An electric gripper has to go on a robot arm's tool flange. Design the piece between them.

Datum: the end face of the flange's spigot. Directions are from the common axis, x being the way the jaws open.
- Flange, ISO 9409-1-50-4-M6: spigot 62.98 mm across, 6.5 high, with a 31.5 mm recess, 6.2 deep, in its end; four M6 threads, 8 deep, on a 50 mm circle at 45° to x; a 6 mm dowel hole, 6.2 deep, at x = 25.
- Gripper: a 70 mm round body whose mouth is a 67.04 mm bore, 1.5 mm deep. Four M3 screws come up through it at x = ±12, y = ±28, and reach 6 mm beyond its face.
- Wires inside the gripper stand up to 17 mm from the axis and rise out of its mouth. Their bends reach 0.7 mm past the datum, there within 15 mm of the axis.

The load is 5 kg, up to 190 mm from the flange. Coolant mist; grippers are changed often. 100 a year.

The gripper's screws come from below and the flange's threads face down, so the adapter goes on the flange first and the gripper then screws to it.

It is a disc 10 mm thick. That sinks the M6 heads 6.5 mm deep and leaves 3.5 under them, so M6 × 10 screws reach 6.5 mm into the flange. The holes for the M3 screws are threaded 7 mm deep. 5 kg at 190 mm is 9.3 N m, at worst about 200 N on each M3 screw (9.3/(4 × 0.012)). But every change of gripper undoes these screws, and M3 threads cut straight into aluminium would wear and strip. So the four holes are tapped larger, for wire thread inserts M3 × 6. These sit 0.5 mm below the face, and the screws reach 5.5 mm into them.

A rim 5.3 mm high fits over the spigot with a 63.06 mm socket, loose enough for the dowel to find its hole as well. It stops 1.2 mm short of the flange's shoulder, so the spigot's face carries. Below, a 67 mm step centres the gripper and stands 0.75 mm clear of its rim, for the same reason. The 36 mm bore gives the wires room, and the flange's recess takes the tops of their bends.

Metal on metal alone would let the coolant mist into the gripper at both joints, so each gap holds an O-ring. A 62 × 1.5 mm ring round the spigot is squeezed by 20% in the 1.2 mm, and a 66 × 1 mm ring round the step by 25% in the 0.75 mm. The gripper's screws come up inside the lower ring, so their heads are greased underneath at every change, to keep the mist out of their holes.

Everything but the holes is round, so it is turned from 6061-T6 bar, then drilled from both ends.

The model, in build123d:

```python
"""Adapter."""

from math import cos, radians, sin
from types import SimpleNamespace
from build123d import *

PRESS = 0.03  # interference of pressed parts
LEAD_IN = 0.5
PITCH = {2: 0.4, 2.5: 0.45, 3: 0.5, 4: 0.7, 5: 0.8, 6: 1, 8: 1.25, 10: 1.5, 12: 1.75}
CLEAR = {2: 2.4, 2.5: 2.9, 3: 3.4, 4: 4.5, 5: 5.5, 6: 6.6, 8: 9}
SPOTFACE = {2: 4.2, 2.5: 5, 3: 6, 4: 8, 6: 11, 8: 16}
MOUNT = SimpleNamespace(spigot=63, proud=6.5, recess=31.5, deep=6.2, circle=50, screw=6, thread=8, dowel=6)  # ISO 9409-1-50-4-M6


def polar(r, angle):
    return r * cos(radians(angle)), r * sin(radians(angle))


HAND_D = 70
ADAPTER_T = 10
ADAPTER_RIM = 5.3  # leaves 1.2 below the flange's shoulder, for an O-ring of 1.5 mm cord
HAND_SCREWS = [(a * 12, b * 28) for a in (-1, 1) for b in (-1, 1)]
ADAPTER_SOCKET = MOUNT.spigot + 0.06  # an easy fit on the tool flange's spigot, so that the dowel also finds its hole
HAND_RELIEF = 0.75  # over the body's rim, for an O-ring of 1 mm cord; the adapter bears only on the face with the screws
ADAPTER_BORE = 36
DOWN = (Align.CENTER, Align.CENTER, Align.MAX)
FLIP = Rot(180, 0, 0)


def circle_of(count, diameter, first=0):
    return [polar(diameter / 2, first + k * 360 / count) for k in range(count)]


def section(corners):
    """Half section of a turned piece: (diameter, z) corners; a third number chamfers the corner, or rounds it if negative."""
    with BuildSketch(Plane.XZ) as half:
        Polygon(*[(c[0] / 2, c[1]) for c in corners], align=None)
        for d, z, edge in (c for c in corners if len(c) == 3):
            corner = half.vertices().sort_by_distance((d / 2, z))[0]
            chamfer(corner, edge) if edge > 0 else fillet(corner, -edge)
    return half.sketch


def bore(d, depth):
    Cylinder(d / 2, depth, align=DOWN, mode=Mode.SUBTRACT)


def insert_tapped(size, depth):
    """A blind thread for a wire thread insert, with its core hole two pitches deeper."""
    bore(size + 1.3 * PITCH[size], depth)
    bore(size + 0.4 * PITCH[size], depth + 2 * PITCH[size])


def reamed(d, depth):
    """A blind reamed hole, with its pilot a little deeper."""
    bore(d, depth)
    bore(round(d, 1) - 0.2, depth + 0.6)


MOUNT_SCREWS, MOUNT_DOWEL = circle_of(4, MOUNT.circle, 45), polar(MOUNT.circle / 2, 0)
HAND_PILOT = 1.5

shoulder = HAND_PILOT + HAND_RELIEF - ADAPTER_T
with BuildPart() as adapter:
    revolve(section([(ADAPTER_BORE, -ADAPTER_T), (HAND_D - 3, -ADAPTER_T, LEAD_IN), (HAND_D - 3, shoulder), (HAND_D, shoulder, 0.3), (HAND_D, ADAPTER_RIM, 1), (ADAPTER_SOCKET, ADAPTER_RIM, LEAD_IN), (ADAPTER_SOCKET, 0), (ADAPTER_BORE, 0)]), Axis.Z)
    with Locations(Pos(0, 0, -ADAPTER_T) * FLIP):
        with Locations(*MOUNT_SCREWS):
            bore(SPOTFACE[6], 6.5)
            bore(CLEAR[6], ADAPTER_T)
        with Locations(*HAND_SCREWS):
            insert_tapped(3, 7)
    with Locations(MOUNT_DOWEL):
        reamed(MOUNT.dowel - PRESS, 6.5)

result = adapter.part
```
